Slit steel coils of 203 bore hang on a narrow arm and would cut into its edges. Each of the arm's two top edges needs a replaceable running surface.

- Seat: a flat milled face, 36 wide and 1,345 long to the arm's tip, sloping 40° down and outward. Over the last 90 it narrows to 26. Lengths count from its inner end.
- M6 threads can go into the seat, but not in the first 250 mm, where the arm is most highly stressed.
- Load: 2,722 kg of coils shared by two such edges, about 20 kN square to each, spread over about a metre.
- Coils are threaded over the tip, and room inside the bore is scarce: no more than 7 above the seat.
- Sharp slit edges, some oil.
- 20 a year.

This wants something hard, thin and easy to replace. Round-edged bright flat in 42CrMo4 is sold quenched and tempered, so it needs only sawing, drilling, grinding at the nose and polishing, with no heat treatment to bend a long thin piece.

It is 25 × 6 and 1,340 long, ending 5 short of the tip. A flat inside a round bore touches along an edge, so the 2.5 edge radius matters: a sharp corner would mark the coil.

Five countersunk M6 screws hold it, 250 apart. The last is 45 from the outer end, which puts the first at 295, clear of the stressed zone. The countersinks go 3.4 deep and leave 2.6 of metal under the heads. At the tip the top is ground down by 5 over 25 mm, so a bore that arrives more than 1 above the seat rides up instead of catching. A ramp of 3 over 15 mm would leave the end 3 proud of the seat, and a lower bore would strike it square. The last 1 stays, as a feather edge would soon bend or chip, so a bore less than 1 above the seat can still strike the end. The ramp stops 13 short of the last countersink.

Grinding takes off the 2.5 edge radius, so the ramp's edges are rounded again. The radius fades from 2.5 to 0.4 at the end, where the metal is too thin for more, and the strip narrows there to 20.8.

The model, in CadQuery:

```python
"""Wear strip."""

import cadquery as cq

STRIP_L = 1340
STRIP_W = 25
STRIP_T = 6
STRIP_EDGE = 2.5
STRIP_RAMP = (25, 5)
STRIP_NOSE_EDGE = 0.4  # the edge radius fades to this at the tip
STRIP_PITCH = 250
STRIP_SCREWS = 5
STRIP_END = 45
STRIP_HOLES = [STRIP_L - STRIP_END - k * STRIP_PITCH for k in reversed(range(STRIP_SCREWS))]  # none near the root, where the edge has most tension
THREAD = {4: (0.7, 4.5), 5: (0.8, 5.5), 6: (1, 6.6), 8: (1.25, 9), 10: (1.5, 11), 12: (1.75, 13.5), 16: (2, 17.5), 20: (2.5, 22), 24: (3, 26), 30: (3.5, 33)}
SUNK_HEAD = 2.24  # ISO 10642: head across, in diameters


def countersunk(points, d):
    return points.cskHole(THREAD[d][1], SUNK_HEAD * d, 90)


def nose_section(x, height, edge):
    """The nose's rounded outline at x, which stays within that of the bar."""
    outline = cq.Sketch().rect(STRIP_W - 2 * (STRIP_EDGE - edge), height).vertices().fillet(edge)
    return outline.moved(cq.Location(cq.Vector(0, height / 2, x)))


ramp_l, ramp_h = STRIP_RAMP
strip = (
    cq.Workplane("XY")
    .box(STRIP_L - ramp_l, STRIP_W, STRIP_T, centered=(False, True, False))
    .edges("|X")
    .fillet(STRIP_EDGE)
)

# lead-in for the coil's bore, with its edges rounded again
nose = (
    cq.Workplane("YZ")
    .placeSketch(
        nose_section(STRIP_L - ramp_l, STRIP_T, STRIP_EDGE),
        nose_section(STRIP_L, STRIP_T - ramp_h, STRIP_NOSE_EDGE),
    )
    .loft(ruled=True)
)
strip = strip.union(nose)

strip = countersunk(
    strip.faces(">Z").workplane(origin=(0, 0, STRIP_T)).pushPoints([(x, 0) for x in STRIP_HOLES]),
    6,
)

result = strip
```
